- Ends the swing of a robot's elbow if the controller fails. One per robot, 200 a year.
- It sits on a flat machined face of the aluminium elbow housing, square to the elbow axis. The free ring of that face runs from 88 to 128 mm radius. At one end of the sector that the lug leaves free, the housing's rounded front edge cuts the outer part of the ring away.
- The upper arm's lug, 30 mm wide, travels round the axis at 107 mm radius. It spans 94 to 120 mm radius and comes down to 3 mm above the face. Its centre line may swing 245° and must be stopped 2° past each end.
- Contact is through two bought buffers, 20 mm across and 8 mm high, each with an M6 stud 10 mm long.
- The rest of the arm passes at least 25 mm above the face.
- Load: the drive's peak of 1,029 N m, from either side.
- Oil mist and metal dust.

The lug's centre line never enters a sector of 360 − 245 − 4 = 111°, so the block fills that sector. Its two end faces are parallel to the sector's edges and 23 mm inside them: 15 mm for half the lug and 8 mm for the buffer. Each face has a blind M6 thread, 104 mm out along the sector's edge.

The peak torque gives 1,029/0.104 = 9.9 kN. Two 10 mm hardened dowels, 48 mm apart, take it. It passes 45 mm off their middle, so the worse one carries about 13.6 kN, or 173 MPa in shear. Three M8 screws clamp the block down. The dowel holes are blind, so the pins cannot work out.

The block is C45, milled from flat bar and blackened. It is 20 mm thick and reaches from about 90 to 122 mm radius, within those of the machined ring. Where the housing's edge cuts the ring, the block's outer corner overhangs the flat by about 15 mm; the screws and dowels all stand on it. The screw heads are sunk 8.5 mm, below the surface that the arm passes.

The part in OpenSCAD (millimetres):

```openscad
// J3 stop.

$fn = 96;
eps = 0.01;

J3_RANGE = [-175, 70];
M6_PITCH = 1;
M8_CLEARANCE = 9;
M8_COUNTERBORE = 15;
SLIP = 0.05;  // a pair of dowels is tight in one piece, and the other is reamed so much over

// the upper arm's lug: half its width, and the radius of its middle
LUG_HALF = 15;
LUG_RADIUS = 107;
J3_OVERRUN = 2;
J3_STOP_PIN = [10, 24];
J3_STOP_HALF = 180 - (J3_RANGE[1] - J3_RANGE[0]) / 2 - J3_OVERRUN;
J3_STOP_SCREWS = [-26, 0, 26];
J3_STOP_DOWELS = [-13, 13];
J3_STOP_THICK = 20;
J3_STOP_SINK = 8.5;
LUG_BUFFER = [20, 8];  // diameter and height
BUFFER_STUD = 10;  // length of its M6 stud

function polar(radius, angle) = [radius * cos(angle), radius * sin(angle)];

// An edge of the J3 stop: an arc between the faces that carry the buffers.
function stop_edge(radius, way = 1, steps = 96) =
    let (half = J3_STOP_HALF - asin((LUG_HALF + LUG_BUFFER[1]) / radius),
         centre = [3 / cos(half), 0])
    concat(
        [polar(radius, -way * half)],
        [for (i = [0 : steps]) centre + polar(radius - 3, way * half * (2 * i / steps - 1))],
        [polar(radius, way * half)]
    );

module blank() {
    linear_extrude(J3_STOP_THICK)
        offset(r = 1) offset(delta = -1)
            polygon(concat(stop_edge(LUG_RADIUS + 15), stop_edge(LUG_RADIUS - 17, -1)));
}

// A blind hole down from z = 0: full diameter to depth, then the core drill and its point.
module blind_hole(d, depth, core, drilled) {
    rotate_extrude()
        polygon([
            [0, eps], [d / 2, eps], [d / 2, -depth], [core / 2, -depth],
            [core / 2, -drilled], [0, -drilled - 0.18 * core]
        ]);
}

module screw_hole() {
    translate([0, 0, -eps])
        cylinder(d = M8_CLEARANCE, h = J3_STOP_THICK + 2 * eps);
    translate([0, 0, J3_STOP_THICK - J3_STOP_SINK])
        cylinder(d = M8_COUNTERBORE, h = J3_STOP_SINK + eps);
}

module dowel_hole() {
    d = J3_STOP_PIN[0] + SLIP;
    depth = J3_STOP_PIN[1] / 2 + 0.5;  // blind, so that they stay in
    rotate([180, 0, 0])
        blind_hole(d, depth, d - 0.2, depth + 2);
}

module buffer_thread() {
    depth = BUFFER_STUD + 1;
    blind_hole(6, depth, 6 - M6_PITCH, depth + 3 * M6_PITCH);
}

difference() {
    blank();

    for (angle = J3_STOP_SCREWS)
        translate(polar(LUG_RADIUS, angle)) screw_hole();

    for (angle = J3_STOP_DOWELS)
        translate(polar(LUG_RADIUS, angle)) dowel_hole();

    for (way = [1, -1])
        rotate([0, 0, way * J3_STOP_HALF])
            translate([LUG_RADIUS - 3, -way * (LUG_HALF + LUG_BUFFER[1]), J3_STOP_THICK / 2 + 1])
                rotate([-way * 90, 0, 0])
                    buffer_thread();
}
```
